Nitrogen enters a bench dry cabinet through one side wall, and the user also looks at the contents through it. Design that wall. Positions count from the centre of its opening.

- Opening: 292 mm front to back, 330 mm high. The frame has grooves 5 mm wide and 7 mm deep on all sides. Corner blocks close them in line with the opening's edges.
- A U-shaped rubber seal fits an edge 3 mm thick that laps 6 mm into the grooves.
- A gas fitting with an M8 thread passes through 2 mm forward and 43 mm up.
- An M4 screw passes through 30 mm back and 48 mm up. With the fitting, it holds a bracket whose 60 x 31 mm back lies on the outer face.
- The bracket carries a flowmeter of about 3 N, 35 mm out from the wall.
- Inside pressure: up to 300 Pa.
- Mass: 0.7 kg at most.
- Cleaned with mild detergent.
- 2,000 a year.

The wall must be clear and weigh no more than 0.7 kg. Glass 3 mm thick would weigh 0.78 kg (0.104 m² x 3 mm x 2,500 kg/m³). Acrylic weighs 0.37 kg and tolerates mild detergent.

The sheet is 3 mm thick throughout, so its edge fits the seal without further work. At 300 Pa the bending stress is only about 1 MPa (0.345 x 0.0003 MPa x 292² / 3²).

The outline is 304 x 342 mm, for 6 mm of lap in each groove. Notches of 7 x 7 mm keep the corners 1 mm away from the corner blocks.

Two holes, 8.4 and 4.5 mm, pass the fitting and the screw with clearance, so no thread is cut in the acrylic. They lie 32 mm apart, which keeps the bracket from turning. The meter's moment is small, 105 N mm (3 N x 35 mm), and the bracket's back spreads it.

A laser cuts the outline and both holes in one setting, without a tool.

The model, in FreeCAD:

```python
"""Port panel."""

import FreeCAD as App
import Part
from FreeCAD import Vector

SIZE = 400
DEPTH = 362
FRAME = 35
RAISED = 25
MID = RAISED + SIZE / 2
OPENING, SPAN = SIZE - 2 * FRAME, DEPTH - 2 * FRAME
PANEL_T = 3
LAP = 6
NOTCH_GAP = 1
WALL_PORT = (-2, 268)
BRACKET_SCREW = (30, 273)


def panel_outline(width, edge=0, notch=0):
    """Laps into four grooves and is notched round the corner mouldings; a seal stands out from its edges and notches."""
    x_out = width / 2 + LAP + edge
    y_out = OPENING / 2 + LAP + edge
    x_in = width / 2 - (NOTCH_GAP - notch)
    y_in = OPENING / 2 - (NOTCH_GAP - notch)
    points = [
        (x_out, -y_in), (x_out, y_in), (x_in, y_in),
        (x_in, y_out), (-x_in, y_out), (-x_in, y_in),
        (-x_out, y_in), (-x_out, -y_in), (-x_in, -y_in),
        (-x_in, -y_out), (x_in, -y_out), (x_in, -y_in),
    ]
    points.append(points[0])
    return Part.Face(Part.makePolygon([Vector(x, y, 0) for x, y in points]))


def panel(width, openings=None):
    outline = panel_outline(width).translated(Vector(0, 0, -PANEL_T / 2))
    part = outline.extrude(Vector(0, 0, PANEL_T))
    if openings:
        part = part.cut(openings)
    return part


holes = []
for (x, z), d in ((WALL_PORT, 8.4), (BRACKET_SCREW, 4.5)):
    holes.append(Part.makeCylinder(d / 2, 2 * PANEL_T, Vector(x, z - MID, -PANEL_T)))

result = panel(SPAN, holes)
Part.show(result)
```
